Please design the plate that joins a four-blade propeller to its motor. One per motor, four motors, 500 drones: 2,000 a year.

The datum is the motor's axis and its flat seat, 31 mm across. In the middle of the seat stands a round pilot, 11.98 mm across and 3 mm high. Four M3 threads lie on a 25 mm circle, at 45° to the blades. Screw heads are 5.7 mm wide.

Each blade turns on a hollow stainless post, 20 mm from the axis. The post comes from below, is 6.03 mm across where this plate holds it, and has a flange, 7.5 mm wide and 1 mm thick, that stays under the plate. It must sit tight for good. A 14 mm washer lies on top round each post.

At 7,000 rpm each blade pulls outward with 900 N, and this plate takes about half. The motor's torque peaks at 1.7 N m.

The press fit, more than the blades' pull, chooses the metal. A 6.03 mm post in a 6 mm hole presses with about 180 MPa. Together with the hoop tension that makes about 350 MPa at the hole's edge. 6061 would yield near 275, so I take 7075-T6, which stands about 500.

The plate is flat and 3 mm thick, as high as the pilot. It is laser-cut, and its fits are reamed, since a laser's edge is too rough for them. Then it is anodised, with the five reamed holes plugged. A coat 0.01 mm thick would narrow them by about as much, which would raise the 350 MPa at a post hole to about 470 and halve the pilot's play.

A 32 mm disc covers the seat and holds the four screws in 3.2 mm holes. Four lobes of 9 mm radius carry the posts and support the whole of each washer. Beside a post hole 12 x 3 mm remains, so 450 N gives 12.5 MPa. Fillets of 2 mm join lobes and disc.

The 12 mm bore centres the plate on the pilot. Small chamfers underneath lead posts and pilot in.

The part in FreeCAD (millimetres):

```python
"""Lower hub plate."""

import math

import FreeCAD as App
import Part
from FreeCAD import Vector

M3_CLEAR = 3.2
PILOT_D = 12
PIVOT_R = 20
HUB_T, HUB_DISC_D, HUB_BLEND, HUB_LEAD_IN = 3, 32, 2, 0.15
PROP_PCD = 25  # four M3 round the pilot
EYE_R = 9
POST_HOLE = 6

Z = Vector(0, 0, 1)


def polar(radius, degrees):
    angle = math.radians(degrees)
    return Vector(radius * math.cos(angle), radius * math.sin(angle), 0)


def flip(point):
    return Vector(point.x, -point.y, point.z)


def hole_rims(plate, *diameters):
    """On the underside, from where posts and pilot go in."""
    return [
        edge for edge in plate.Edges
        if isinstance(edge.Curve, Part.Circle)
        and edge.isClosed()
        and abs(edge.CenterOfMass.z) < 1e-4
        and round(2 * edge.Curve.Radius, 2) in diameters
    ]


# One blend between the disc and the eye on +x, tangent to both
disc_r = HUB_DISC_D / 2
eye = Vector(PIVOT_R, 0, 0)
to_blend = disc_r + HUB_BLEND
blend_angle = math.degrees(math.acos(
    (to_blend**2 + PIVOT_R**2 - (EYE_R + HUB_BLEND)**2) / (2 * to_blend * PIVOT_R)
))
blend = polar(to_blend, blend_angle)
on_disc = polar(disc_r, blend_angle)
on_eye = eye + (blend - eye) * (EYE_R / (EYE_R + HUB_BLEND))
inward = (on_disc - blend) + (on_eye - blend)
on_blend = blend + inward * (HUB_BLEND / inward.Length)

# A quarter of the outline, repeated round the hub
quarter = [
    Part.Arc(flip(on_disc), flip(on_blend), flip(on_eye)).toShape(),
    Part.Arc(flip(on_eye), Vector(PIVOT_R + EYE_R, 0, 0), on_eye).toShape(),
    Part.Arc(on_eye, on_blend, on_disc).toShape(),
    Part.Arc(on_disc, polar(disc_r, 45), polar(disc_r, 90 - blend_angle)).toShape(),
]
outline = Part.Wire([
    edge.rotated(Vector(0, 0, 0), Z, turn)
    for turn in (0, 90, 180, 270)
    for edge in quarter
])
plate = Part.Face(outline).extrude(Vector(0, 0, HUB_T))

holes = [Part.makeCylinder(PILOT_D / 2, HUB_T + 2, Vector(0, 0, -1))]
for turn in (0, 90, 180, 270):
    holes.append(Part.makeCylinder(POST_HOLE / 2, HUB_T + 2, polar(PIVOT_R, turn) - Z))
    holes.append(Part.makeCylinder(M3_CLEAR / 2, HUB_T + 2, polar(PROP_PCD / 2, turn + 45) - Z))
plate = plate.cut(holes)

plate = plate.makeChamfer(HUB_LEAD_IN, hole_rims(plate, POST_HOLE, PILOT_D))

result = plate
Part.show(result)
```
